A small robot car has two gearboxes, each split along the plane of its motor's axis. This part is the half on the car's inside. Datum: the wheel axis where it crosses the seam; x points away from the motor.

- Wheel axle: 2 mm steel pin on the datum, turning at 100 rpm, its tip 8.25 mm from the seam. Side load up to 24 N with a hand on the car, plus inward thrust.
- Idler pin: 2 mm with a 2.2 mm knurled end, fixed at x -12, ending 8.4 mm from the seam. A gear and a spacer bear 5.2 mm from the seam.
- Motor: 20.1 mm across, 15.1 over flats parallel to the seam, front face at x -26.3, boss 6.1 mm.
- Motor strap: a window 4.6 x 5.8 mm in a buckle 1.2 mm thick, pulling toward the motor's rear from x -31.8.
- Other half: 1.8 mm holes at (-24.3, ±9.2) and (8.15, ±8.15); 2 mm thread-forming screws at (-23.9, ±5.8).
- M2.5 bracket holes at (-21.2, ±8.75).
- Tail lug at the seam, with a 2.8 mm hole at x 13.85.
- Flat mounting faces 11.2 mm either side of the axis.
- 200,000 a year.

This half locates two pins and a motor and is needed in large numbers, so I mould it in ABS. Everything draws square to the seam, with 0.75 degrees of draft on 1.2 mm walls.

Two 4.4 mm bosses rise from the floor to the 5.2 mm level and carry the gear and the spacer. The axle runs in a 2.15 mm bore, 3.2 mm long. At 24 N that is about 5 MPa, and the bore's closed end takes the thrust. The idler seat is 2.0 mm, so the knurl's crests cut 0.1 mm into it and hold the pin.

Half of the motor cradle is part of the same moulding, with 0.2 mm of play over the flats. The strap hook has a 1 mm lip. A window through the cradle wall behind it lets the mould's core form the lip without a side movement.

Four 1.6 mm pegs align the halves, and 1.65 mm pilot holes take the screws' threads.

The part in build123d (millimetres):

```python
"""Gearbox inner half."""

import math
from build123d import *

DRAFT, PIN_DRAFT = 0.75, 0.55  # degrees, on moulded walls and in cored holes
LEAN, PIN_LEAN = math.tan(math.radians(DRAFT)), math.tan(math.radians(PIN_DRAFT))
ROOT_R = 0.4  # inside corners of mouldings
UP = (Align.CENTER, Align.CENTER, Align.MIN)
DOWN = (Align.CENTER, Align.CENTER, Align.MAX)
SIDES = (-1, 1)  # of the motor's axis, in y


def on_side(at, side):
    return at[0], side * at[1]


BOX_FRONT, BOX_REAR, BOX_W, BOX_HALF = -26.3, 11.2, 22.4, 9.4
BOX_WALL, BOX_REAR_R, BOX_FRONT_R, BOX_EDGE_R = 1.2, 5, 0.8, 0.5
FLOOR_Z = BOX_HALF - BOX_WALL
MOUNT_AT, MOUNT_D = (-21.2, 8.75), 2.9  # M2.5 bracket holes of the TT gear motor, 17.5 apart
SCREW_AT = (-23.9, 5.8)
SCREW_D = 2
SCREW_PILOT = 1.65
FRONT_PEG_AT = (-24.3, 9.2)
REAR_PEG_AT = (8.15, 8.15)
PEG_D = 1.6
PEG_H = 2.5
LUG_W, LUG_L, LUG_T, LUG_HOLE = 5.2, 5.3, 1.3, 2.8
CRADLE_L, CRADLE_WALL, CRADLE_CORNER_R = 11.3, 1, 2
HOOK_X, HOOK_L, HOOK_W, HOOK_H, HOOK_LIP = -31.8, 3.2, 4.6, 2.3, 1
PIN_SEAT_D = 2
PIN_Z = -8.4
PIN_BOSS_D, PIN_BOSS_Z = 4.4, -5.2
MODULE = 0.5
SMALL_TEETH = 14
LARGE_TEETH = 34
IDLER_X = -MODULE * (SMALL_TEETH + LARGE_TEETH) / 2
GEAR_BORE = 2.15
MOTOR_D = 20.1
MOTOR_FLATS = 15.1
CAN_L = 20
CAP_L = 5
MOTOR_BOSS_D = 6.1
CAP_END_X = BOX_FRONT - CAN_L - CAP_L
CRADLE_PLAY, BOSS_PLAY = 0.2, 0.15
CRADLE_SEAT = (MOTOR_FLATS + CRADLE_PLAY) / 2
CRADLE_BACK = CRADLE_SEAT + CRADLE_WALL
BUCKLE_T = 1.2
HOOK_WINDOW = (HOOK_LIP + 0.5, HOOK_W + 0.6)
HOOK_LIP_Z = CRADLE_BACK + BUCKLE_T + 0.1


def both(at):
    return [on_side(at, side) for side in SIDES]


def flatted(diameter, flats, corner_r=0):
    """A circle with two flats square to y."""
    with BuildSketch() as section:
        Circle(diameter / 2)
        Rectangle(diameter + 1, flats, mode=Mode.INTERSECT)
        if corner_r:
            fillet([v for v in section.vertices() if abs(v.Y) > flats / 4], corner_r)
    return section.sketch


def cored(diameter, depth):
    """Radii and height of the cone that a core pin leaves, from its mouth."""
    return diameter / 2, diameter / 2 - depth * PIN_LEAN, depth


def circles(part, diameter, z):
    """The round edges of that size at that height."""
    return [e for e in part.edges().filter_by(GeomType.CIRCLE) if abs(2 * e.radius - diameter) < 0.01 and abs(e.arc_center.Z - z) < 0.01]


def box_outline(inset):
    with BuildSketch() as outline:
        with Locations(((BOX_FRONT + BOX_REAR) / 2, 0)):
            Rectangle(BOX_REAR - BOX_FRONT - 2 * inset, BOX_W - 2 * inset)
        fillet(outline.vertices().group_by(Axis.X)[-1], BOX_REAR_R - inset)
        if not inset:
            fillet(outline.vertices().group_by(Axis.X)[0], BOX_FRONT_R)
    return outline.sketch


def gearbox_shell(rear_boss_d):
    """What both halves share; the seam lies on z = 0 and the floor above it."""
    with BuildPart() as gear_room:
        extrude(box_outline(BOX_WALL), FLOOR_Z, taper=DRAFT)
        fillet(gear_room.faces().sort_by(Axis.Z)[-1].edges(), ROOT_R)
        for at, boss_d in ((MOUNT_AT, 4.7), (SCREW_AT, 4.1), (FRONT_PEG_AT, 4.6), (REAR_PEG_AT, rear_boss_d)):
            with Locations(*both(at)):
                Cone(boss_d / 2, boss_d / 2 + FLOOR_Z * LEAN, FLOOR_Z, align=UP, mode=Mode.SUBTRACT)
    with BuildPart() as motor_room:
        with BuildSketch(Plane.XZ):  # the face that the can seats on has draft
            Polygon((BOX_FRONT + CRADLE_SEAT * LEAN, 0), (BOX_FRONT, CRADLE_SEAT), (CAP_END_X, CRADLE_SEAT), (CAP_END_X, 0), align=None)
        extrude(amount=BOX_W, both=True)
        with BuildSketch(Plane.YZ):
            add(flatted(MOTOR_D + CRADLE_PLAY, 2 * CRADLE_SEAT, CRADLE_CORNER_R))
        extrude(amount=CAP_END_X, mode=Mode.INTERSECT)
    with BuildPart() as shell:
        extrude(box_outline(0), BOX_HALF, taper=DRAFT)
        fillet(shell.faces().sort_by(Axis.Z)[-1].edges(), BOX_EDGE_R)
        with BuildSketch(Plane.YZ.offset(BOX_FRONT + 1)):  # motor cradle
            add(flatted(BOX_W - 0.1, 2 * CRADLE_BACK, CRADLE_CORNER_R + CRADLE_WALL))
            Rectangle(BOX_W, BOX_HALF, align=(Align.CENTER, Align.MIN), mode=Mode.INTERSECT)
        extrude(amount=-CRADLE_L - 1)
        add(motor_room.part, mode=Mode.SUBTRACT)
        add(gear_room.part, mode=Mode.SUBTRACT)
        with BuildSketch(Plane.YZ.offset(BOX_FRONT)):  # seat of the motor's boss
            Circle((MOTOR_BOSS_D + BOSS_PLAY) / 2)
        extrude(amount=2 * BOX_WALL, mode=Mode.SUBTRACT)
        with BuildSketch(Plane.XZ):  # strap hook, with a ramp in front and a lip behind
            with BuildLine():
                lip_z, top_z = HOOK_LIP_Z, CRADLE_BACK + HOOK_H
                Polyline((HOOK_X - HOOK_L + 0.9, top_z), (HOOK_X - HOOK_L, CRADLE_BACK + 1), (HOOK_X - HOOK_L - 0.1, CRADLE_BACK), (HOOK_X, CRADLE_BACK), (HOOK_X, lip_z), (HOOK_X + HOOK_LIP, lip_z))
                RadiusArc((HOOK_X + HOOK_LIP, lip_z), (HOOK_X, top_z), -HOOK_LIP)
                Line((HOOK_X, top_z), (HOOK_X - HOOK_L + 0.9, top_z))
            make_face()
        extrude(amount=HOOK_W / 2, both=True)
        with Locations((HOOK_X, 0, CRADLE_SEAT)):  # window through which the core forms the lip
            Box(*HOOK_WINDOW, CRADLE_WALL, align=(Align.MIN, Align.CENTER, Align.MIN), mode=Mode.SUBTRACT)
        with BuildSketch():  # tail lug
            with Locations((BOX_REAR + LUG_L / 2 - 0.4, 0)):
                RectangleRounded(LUG_L + 0.8, LUG_W, 0.4)
            with Locations((BOX_REAR + LUG_L / 2, 0)):
                Circle(LUG_HOLE / 2, mode=Mode.SUBTRACT)
        extrude(amount=LUG_T)
        with Locations(*both(MOUNT_AT)):
            Cone(*cored(MOUNT_D, BOX_HALF), align=UP, mode=Mode.SUBTRACT)
    return shell.part


with BuildPart() as half:
    add(gearbox_shell(rear_boss_d=2.4))
    with BuildSketch(Plane.XY.offset(FLOOR_Z)):  # pin bosses
        with Locations((0, 0), (IDLER_X, 0)):
            Circle(PIN_BOSS_D / 2)
    extrude(amount=-FLOOR_Z - PIN_BOSS_Z, taper=DRAFT)
    fillet(circles(half, PIN_BOSS_D, FLOOR_Z), ROOT_R)
    for x, bore in ((0, GEAR_BORE), (IDLER_X, PIN_SEAT_D)):  # the axle's inner bearing, and the idler pin's seat
        with Locations((x, 0, -PIN_BOSS_Z)):
            Cylinder(bore / 2, PIN_BOSS_Z - PIN_Z, align=UP, mode=Mode.SUBTRACT)
            Cone(bore / 2 + 0.3, bore / 2, 0.3, align=UP, mode=Mode.SUBTRACT)
    with Locations(*both(SCREW_AT)):  # pilot holes
        Cone(*cored(SCREW_PILOT, BOX_HALF), align=UP, mode=Mode.SUBTRACT)
        Cone(SCREW_D / 2, SCREW_PILOT / 2 - 0.05, 0.3, align=UP, mode=Mode.SUBTRACT)
    with Locations(*both(FRONT_PEG_AT), *both(REAR_PEG_AT)):  # locating pegs
        Cylinder(PEG_D / 2, PEG_H, align=DOWN)
    chamfer(half.edges().group_by(Axis.Z)[0], 0.3)

result = half.part
```
